This piece closes the rear gear room of a robot's forearm and carries three motors. Origin: the central shaft on the joint face; x runs along the row of motors, heights outward.

- Forearm: a rounded rectangular rim, about 496 x 300 mm, with an oil-filled room inside.
- Motors at x −165, 0 and 165: 130 mm pilot 4 mm high, four M10 on a 165 circle, square flange of 155 mm, 16 kg, 33 Nm at peak.
- The outer motors carry pinions 105 mm across, which go in with them. The one at x −165 meshes with a wheel on the central shaft, the one at 165 with a wheel on a tube round that shaft, whose bearing sits in the forearm. So the 165 mm must hold closely.
- Central shaft: bearing 80 mm outside and 13 wide, flush with the joint; then a lip seal 72 mm outside, 7 wide, that keeps the oil from the middle motor.

Oil is filled and drained here. With the forearm level the row of motors stands upright, x 165 on top. Joint faces and through threads of the oil room get anaerobic sealant. Motors are changed on site. 400 a year.

One plate locates all three motors and the shaft's bearing, so the gear centre at x −165 depends on this piece; the one at 165 depends also on the pins and on the tube's bearing in the forearm. It is ductile iron, sand cast flat. The bearing seat opens toward the joint, so the two outer pilots are bored from that side, in one set-up with it and the pin holes, to hold the 165 mm. The middle pilot only centres its motor on the shaft, and is cut from the other side.

The middle sets the thickness. Bearing seat, seal bore and motor pilot lie one behind the other, 13 + 7 + 5 = 25 mm. The outer pilots go right through at 130 mm, so each outer motor comes out with its pinion. This leaves their shafts open to the oil, and the plate has no seal there: these two motors must have shaft seals of their own, or oil reaches their brakes. The model still specifies the motors without them. The designer who specifies the motors is therefore asked for an FKM lip seal on the 32 mm shaft of both, inside the motor's flange. It must be tight against standing oil, not only splashes, because oil stands on it when the motors hang down. The middle motor stays dry and needs none, but a spare for an outer place must have it.

Inside the rim the plate is relieved by 6 mm, which leaves only the joint, and a round boss for the bearing, to be machined. Outside, a raised pad gives the motors one common face.

Ten M10 screws round the rim, with sealant between the faces, close the joint against oil, and two 10 mm pins bring the plate back to the same place. The outer motors' faces and all twelve motor threads, which run through into the room, need sealant too.

Two M16 x 1.5 plug holes, at x ±160 beside the motors, fill and drain the room. With the forearm level the room reaches 57 mm below the lower hole and keeps about 0.7 l, which would run out with the lower motor. So it is drained with the motors hanging down; about 0.2 l then stays in each outer pilot, to be caught when the motor comes out.

The model, in FreeCAD:

```python
"""Motor plate."""

import math

import FreeCAD as App
import Part
from FreeCAD import Vector

Z = Vector(0, 0, 1)
STOCK = 3  # on the machined faces of castings
DRAFT = 1.5
LEAD = 0.5  # lead-in chamfer


def polar(radius, angle):
    return radius * math.cos(math.radians(angle)), radius * math.sin(math.radians(angle))


def circle_of(diameter, count):
    return [polar(diameter / 2, 180 / count + 360 * k / count) for k in range(count)]


def corners(x, y):
    return list(dict.fromkeys([(x, y), (-x, y), (-x, -y), (x, -y)]))


def drilled(d, z, depth, spots):
    """Round cutters of one diameter, from z up."""
    return [Part.makeCylinder(d / 2, depth, Vector(x, y, z)) for x, y in spots]


def seat(d, z, high, x=0, way=1):
    """A round machined seat with its floor at z and a lead-in at its mouth."""
    r, axis = d / 2, Z * way
    return [Part.makeCylinder(r, high - LEAD, Vector(x, 0, z), axis),
            Part.makeCone(r, r + LEAD, LEAD, Vector(x, 0, z + way * (high - LEAD)), axis)]


def rounded(z, length, width, corner):
    x, y = length / 2 - corner, width / 2 - corner
    arcs = [Part.makeCircle(corner, Vector(cx, cy, z), Z, 90 * k, 90 * k + 90) for k, (cx, cy) in enumerate(corners(x, y))]
    edges = []
    for k, arc in enumerate(arcs):
        after = arcs[(k + 1) % 4]
        edges += [arc, Part.makeLine(arc.Vertexes[-1].Point, after.Vertexes[0].Point)]
    return Part.Wire(edges)


def tapered(z, length, width, corner, height, taper):
    """A rounded block that narrows upward."""
    inset = height * math.tan(math.radians(taper))
    return Part.makeLoft([rounded(z, length, width, corner),
                          rounded(z + height, length - 2 * inset, width - 2 * inset, corner - inset)], True, True)


def spline(points, start, end):
    """A cubic through the points at parameters 0, 1, 2..., with the given end derivatives."""
    last = len(points) - 1
    ways = [start, *((points[i + 1] - points[i - 1]) * 0.5 for i in range(1, last)), end]
    for _ in range(60):  # settles to continuous curvature
        for i in range(1, last):
            ways[i] = ((points[i + 1] - points[i - 1]) * 3 - ways[i - 1] - ways[i + 1]) * 0.25
    poles = [points[0], points[0] + start * (1 / 3)]
    for i in range(1, last):
        poles.append(points[i] * 2 + ways[i] * (2 / 3) - points[i + 1] + ways[i + 1] * (1 / 3))
    poles += [points[-1] - end * (1 / 3), points[-1]]
    curve = Part.BSplineCurve()
    curve.buildFromPolesMultsKnots(poles, [4] + [1] * (last - 1) + [4], [float(k) for k in range(last + 1)], False, 3)
    return curve.toShape()


def section(z, half, high, power, slope):
    """The outline at height z, half and high from the middle along X and Y. power: 2 an ellipse, 3 full, 6 nearly square. Both halves lean in from the middle by slope, the draft."""
    edges = []
    lean = min(slope * high, 0.6 * half)
    turns = [k * math.pi / 400 for k in range(401)]
    rise = [abs(math.sin(t)) ** (2 / power) if 0 < k < 400 else 0 for k, t in enumerate(turns)]
    for way in (1, -1):
        fine = [Vector((half - lean * r) * math.copysign(abs(math.cos(t)) ** (2 / power), math.cos(t)), way * high * r, z) for t, r in zip(turns, rise)]
        run = [0]
        for a, b in zip(fine, fine[1:]):
            run.append(run[-1] + (b - a).Length)
        points = [fine[0]]
        for k in range(1, 12):
            s = run[-1] * k / 12
            i = max(j for j in range(400) if run[j] <= s)
            points.append(fine[i] + (fine[i + 1] - fine[i]) * ((s - run[i]) / (run[i + 1] - run[i])))
        points.append(fine[-1])
        speed = run[-1] / 12 / math.hypot(lean, high)
        edges.append(spline(points, Vector(-lean, way * high, 0) * speed, Vector(-lean, -way * high, 0) * speed))
    return Part.Wire(edges)


PILOT = 5
MOTOR_PILOT = 130
MOTOR_SCREWS = circle_of(165, 4)
PLATE_SEAL = (55, 72, 7)
PLUG_D = 16
MOTOR_PLATE = 25
PLATE_RELIEF = 6
MOTOR_PITCH = 3 * (33 + 77) / 2
PLATE_SCREWS = corners(0, 137) + corners(110, 136) + corners(207, 117)
PLATE_PINS = ((55, 137), (-55, -137))
PLATE_MOTORS = (MOTOR_PITCH, -MOTOR_PITCH, 0)  # they drive the robot's axes A4, A5 and A6; the first two, open to the oil, need shaft seals of their own
PLATE_PLUGS = ((160, 103), (-160, 103))

# the casting
plate = Part.makeLoft([section(z, 248 - inset, 150 - inset, 6, math.tan(math.radians(DRAFT)))
                       for z, inset in ((-STOCK, 0.4), (PLATE_RELIEF, 0), (MOTOR_PLATE - 3, 1))], True, True)
plate = plate.fuse(tapered(MOTOR_PLATE - 4, 484, 160, 14, 4 + STOCK, 5))
plate = plate.cut(tapered(-STOCK, 440, 236, 70, PLATE_RELIEF + STOCK, 5))  # relieved inside the joint face
boss_height = PLATE_RELIEF + 1 + STOCK
plate = plate.fuse(Part.makeCone(52, 52 + boss_height * math.tan(math.radians(5)), boss_height, Vector(0, 0, -STOCK)))

# joint face and motor face
plate = plate.cut(Part.makeBox(520, 320, STOCK + 1, Vector(-260, -160, -STOCK - 1)))
plate = plate.cut(Part.makeBox(510, 176, STOCK + 1, Vector(-255, -88, MOTOR_PLATE)))

# bearing seat, motor pilots, middle pilot and seal bore
cuts = seat(80, 13, 13, way=-1)
for x in (-MOTOR_PITCH, MOTOR_PITCH):
    cuts += seat(MOTOR_PILOT, 0, MOTOR_PLATE, x)
cuts += seat(MOTOR_PILOT, MOTOR_PLATE - PILOT, PILOT)
cuts += seat(PLATE_SEAL[1], 12, 8)

# screw head seats and plug seats
cuts += drilled(18, 20, 4, PLATE_SCREWS)
cuts += drilled(26, 20, 4, PLATE_PLUGS)

# dowel holes, reamed, with the drill's point at the end
cuts += drilled(10, 0, 13, PLATE_PINS)
cuts += [Part.makeCone(4.9, 0, 4.9 / math.tan(math.radians(59)), Vector(x, y, 13)) for x, y in PLATE_PINS]

# screw holes, motor threads and plug threads
cuts += drilled(11, 0, 20, PLATE_SCREWS)
for middle in PLATE_MOTORS:
    cuts += drilled(10, 0, MOTOR_PLATE, [(middle + x, y) for x, y in MOTOR_SCREWS])
cuts += drilled(PLUG_D, 0, 20, PLATE_PLUGS)

for tool in cuts:
    plate = plate.cut(tool)

result = plate.removeSplitter()
Part.show(result)
```
